A robot arm's two largest joints each need a hollow motor shaft that drives a strain wave gear at up to 1,670 rpm and 1.6 N m; that is 2,000 shafts a year. Distances run along the axis from the joint's output face. The shaft carries the gear's steel wave generator (bore 24 H7, 33 to 43 mm), two 6805 bearings (25 × 37 × 7, starting at 45 and 84.3 mm) and a magnet ring of 33 mm bore (56.5 to 82.5 mm). Behind them sit a brake hub, 24 mm bore with two flats 22.6 mm apart (93.5 to 101.5 mm), and an encoder ring of 24 mm bore (101.5 to 107 mm). A 15 mm wire tube runs right through and turns 100 times slower. A 15 × 21 × 3 seal ahead of the generator and a 15 × 17 × 6 sleeve bearing at the tail run on it. The hub must go on without loading the bearings.

The shaft is turned from 7075-T6, with both journals and the magnet seat cut in one chucking so that they run true to each other.

The generator is pressed on, since a key would cut into the wall round the tube. Its seat is 24.06 mm for a 24 mm bore. With the generator taken as rigid, that puts about 285 MPa of hoop stress at the shaft's 16 mm bore. 6061 would yield at about 275 MPa; 7075 stands about 500.

The journals are 25.01 mm, with 27.6 mm shoulders that touch only the inner rings. The magnet ring slides over a 32.95 mm seat, leaving 0.05 mm for adhesive, and stops on a 34.95 mm collar.

The tail drops to 23.98 mm with two flats, so the brake hub slides on by hand and no press force passes the bearings. The nose is bored 21 mm for the seal and the tail 17 mm for the sleeve. Between them the 16 mm bore clears the tube by 0.5 mm all round.

CAD program (build123d, mm):

```python
"""Rotor shaft 25."""

import math
from types import SimpleNamespace as Sizes
from build123d import *

LEAD_IN = 0.4
SLIP = 0.02
TIGHT = 0.06
BOND = 0.05
PILOT = 1.5  # depth of each centring recess
SEAL_WIDTH = 3
BUSH_LENGTH, BUSH_WALL, FLAT = 6, 1, 0.7  # the output tube's rear bearing, and the flats that drive a brake
SENSOR = Sizes(height=0.9, gap=1.75, inset=2.3)  # reflective optical sensor, over a code ring and in from its rim
SHIELD = 4.5
LIP = 1.2
WASHER = 0.5
BRAKE_LENGTH = 12.5
BRAKE_HUB = (0.5, 8.5)
STANDOFF = 20
RINGS_HEIGHT = STANDOFF - BRAKE_LENGTH - SENSOR.height - SENSOR.gap
BIG_MOTOR = Sizes(name="Big", od=60, gap=43, bore=33, winding=4.5, case=73, pcd=66, ball=(25, 37, 7), ball_name="6805", bulkhead=9, tube=(13, 15), tube_seal=21,
                  brake=58, brake_pcd=50, rings=(32, 50), bundle=4.4, grams=Sizes(brake=150, hub=10, disc=12, rings=(11, 24), ball=(22, 9)),
                  sockets=Sizes(motor=(19, 0), brake=(-21, 0), bus_in=(0, -17), bus_out=(0, 17)))


def drive(**given):
    """A cartridge's sizes, with the levels along its axis that follow from them. The reducer is a stock size; motor, brake, output bearing and seal are made to order."""
    d = Sizes(**given)
    d.ring_end = d.ring_at + d.ring_width
    d.seat = d.ring_end + d.flange
    d.spline_end = d.web + d.cup
    d.spline_at = d.spline_end - d.spline_width
    d.front_ball = d.spline_end + 2
    d.stack_at = d.spline_end + d.motor.bulkhead + 1 + d.motor.winding
    d.case_end = d.stack_at + d.stack + d.motor.winding + 1 + PILOT
    d.brake_at = d.case_end + SHIELD
    d.rear_ball = d.brake_at - LIP - WASHER - d.motor.ball[2]
    d.rings_at = d.brake_at + BRAKE_LENGTH
    d.board_at = d.brake_at + STANDOFF
    d.rings_end = d.rings_at + RINGS_HEIGHT
    d.nose = d.spline_at - SEAL_WIDTH - 0.2
    return d


SIZE_25 = drive(size=25, motor=BIG_MOTOR, stack=24, torque=1.2, amps=6, rated=87, peak=157, brake="Big brake", brake_torque=1.5, teeth=63.5, cup=32, spline=85, spline_width=10, spline_pcd=75, spline_screws=12,
                boss=40, boss_bore=20, boss_width=4, boss_pcd=30, boss_screws=8, boss_m=6, m=4, short=16, long=25, hub=74, web=11, ring=105, ring_at=10, ring_width=13, ring_pcd=97,
                flange=6.5, case=89, out_pcd=56, out_m=5, out_length=16, link_web=8, dowel=4, grams=Sizes(spline=210, cup=78, generator=110, outer=415, inner=360, stator=330, rotor=105))


def broken(points):
    """An outline of (r, z) or (r, z, chamfer) with its chamfers worked in."""
    out = []
    for k, p in enumerate(points):
        for q in (points[k - 1], points[(k + 1) % len(points)]) if len(p) > 2 else (None,):
            share = p[2] / math.dist(p[:2], q[:2]) if q else 0
            out.append(tuple(a + (b - a) * share for a, b in zip(p[:2], q or p)))
    return out


def profile(points):
    """The half section of a round piece, to be revolved about z."""
    return Face(Wire.make_polygon([(r, 0, z) for r, z in broken(points)]))


def turned(outline):
    outside, inside = outline
    return profile(outside + inside[::-1])


def rotor_shaft_outline(d):
    """Its nose holds the seal on the output tube, its tail the tube's bush."""
    m = d.motor
    nose, tail, journal, shoulder, seat = (m.ball[0] - 1 + TIGHT) / 2, (m.ball[0] - 1 - SLIP) / 2, (m.ball[0] + 0.01) / 2, m.ball[0] / 2 + 1.3, (m.bore - BOND) / 2
    first, magnets, end = d.front_ball + m.ball[2], d.stack_at - 1, d.rings_at + 1.5
    seal, bore, bush = m.tube_seal / 2, m.tube[1] / 2 + 0.5, m.tube[1] / 2 + BUSH_WALL
    return ([(nose - 0.1, d.nose, 0.3), (nose - 0.1, d.spline_at - 0.5), (nose, d.spline_at), (nose, d.spline_end), (journal, d.spline_end, 0.2), (journal, first), (shoulder, first),
             (shoulder, magnets - 1.5), (seat + 1, magnets - 1.5), (seat + 1, magnets), (seat, magnets), (seat, magnets + d.stack + 2, LEAD_IN), (shoulder, magnets + d.stack + 2),
             (shoulder, d.rear_ball), (journal, d.rear_ball), (journal, d.brake_at + BRAKE_HUB[0], 0.2), (tail, d.brake_at + BRAKE_HUB[0]), (tail, end, LEAD_IN)],
            [(seal, d.nose, 0.3), (seal, d.spline_at), (bore, d.spline_at), (bore, end - BUSH_LENGTH), (bush, end - BUSH_LENGTH), (bush, end, 0.3)])


def tail_flat(m):
    return (m.ball[0] - 1 - SLIP) / 2 - FLAT


d = SIZE_25

with BuildPart() as shaft:
    revolve(turned(rotor_shaft_outline(d)), Axis.Z)
    with Locations((0, 0, d.brake_at + BRAKE_HUB[0])), PolarLocations(tail_flat(d.motor), 2, 90):
        Box(2 * FLAT, d.motor.ball[0], STANDOFF, align=(Align.MIN, Align.CENTER, Align.MIN), mode=Mode.SUBTRACT)

result = shaft.part
```
